A carbon rod, 5 mm thick and 165 mm long, carries a satellite receiver above a drone's hub, and this foot holds it upright on the flat top plate. The plate has four plain 3.2 mm holes, for M3 screws with nuts beneath, at the corners of a 20 mm square centred on the rod; the nearest screw head begins 22.5 mm from that centre. Careless hands may push the receiver sideways with 20 N, up to 185 mm above the plate. The rod must come out for replacement. The foot stands in rain and spray, and 100 are needed a year.

The push makes 20 N × 185 mm = 3.7 N m at the plate. Across the 20 mm between screw rows that is 185 N, or about 93 N for each M3 screw, which is light.

The foot is milled from 6061-T6 and anodised. Four arms, 8 mm wide and 2.5 mm thick, run diagonally to the screws, so no metal is spent between them. They stay within 14 mm of the centre to front, rear and sides, clear of the neighbouring screw head.

A 12 mm boss rises to 17 mm. Its 5.1 mm bore leaves the 2.5 mm base as a floor, so the rod stands 14.5 mm deep, nearly three diameters. An M3 set screw, 11 mm up, grips the rod about halfway along that seat and lets it out again. The boss wall of 3.45 mm gives this screw almost seven threads.

The part in build123d (millimetres):

```python
"""Mast foot."""

import math
from build123d import *

CLEAR = {3: 3.4, 4: 4.5, 5: 5.5, 6: 6.6}  # clearance holes
LARGE_R = 4.2
MAST_D = 5
FOOT_T = 2.5
FOOT_BOSS = (12, 17)
FOOT_SCREW = 10
FOOT_SET_Z = 11
FOOT_SCREWS = [(x, y) for x in (-FOOT_SCREW, FOOT_SCREW) for y in (-FOOT_SCREW, FOOT_SCREW)]
UP = (Align.CENTER, Align.CENTER, Align.MIN)
Y = Vector(0, 1, 0)
Z = Vector(0, 0, 1)


def polar(r, angle):
    return r * math.cos(math.radians(angle)), r * math.sin(math.radians(angle))


def turn(point, angle):
    c, s = polar(1, angle)
    return (point[0] * c - point[1] * s, point[0] * s + point[1] * c, *point[2:])


def outline(corners, radius=0):
    """A face through corners (x, y) or (x, y, radius)."""
    if sum(a[0] * b[1] - a[1] * b[0] for a, b in zip(corners, [*corners[1:], corners[0]])) < 0:
        corners = corners[::-1]
    points, edges, ends = [Vector(*c[:2]) for c in corners], [], []
    for k, p in enumerate(points):
        r = corners[k][2] if len(corners[k]) > 2 else radius
        a, b = (points[k - 1] - p).normalized(), (points[(k + 1) % len(points)] - p).normalized()
        half = math.acos(a.dot(b)) / 2
        ends.append((p + a * (r / math.tan(half)), p + (a + b).normalized() * (r / math.sin(half) - r), p + b * (r / math.tan(half))))
    for k, (start, middle, end) in enumerate(ends):
        if (start - ends[k - 1][2]).length > 1e-6:
            edges.append(Edge.make_line(ends[k - 1][2], start))
        if (end - start).length > 1e-6:
            edges.append(Edge.make_three_point_arc(start, middle, end))
    return Face(Wire(edges))


def rod(at, way, d, length, mode=Mode.ADD):
    with Locations(Plane(at, z_dir=way)):
        Cylinder(d / 2, length, align=UP, mode=mode)


def hole(at, way, d, depth):
    rod(at, way, d, depth, Mode.SUBTRACT)


half = 4
tip = FOOT_SCREW * 2**0.5 + half
arm = [(half * 2**0.5, 0, LARGE_R), turn((tip, -half, half), 45), turn((tip, half, half), 45)]
with BuildPart() as p:
    extrude(outline([turn(c, a) for a in range(0, 360, 90) for c in arm]), FOOT_T, dir=Z)
    Cylinder(FOOT_BOSS[0] / 2, FOOT_BOSS[1], align=UP)
    hole((0, 0, FOOT_T), Z, MAST_D + 0.1, FOOT_BOSS[1])
    with Locations(*FOOT_SCREWS):
        Hole(CLEAR[3] / 2)
    hole((0, 0, FOOT_SET_Z), Y, 3, FOOT_BOSS[0])

result = p.part
```
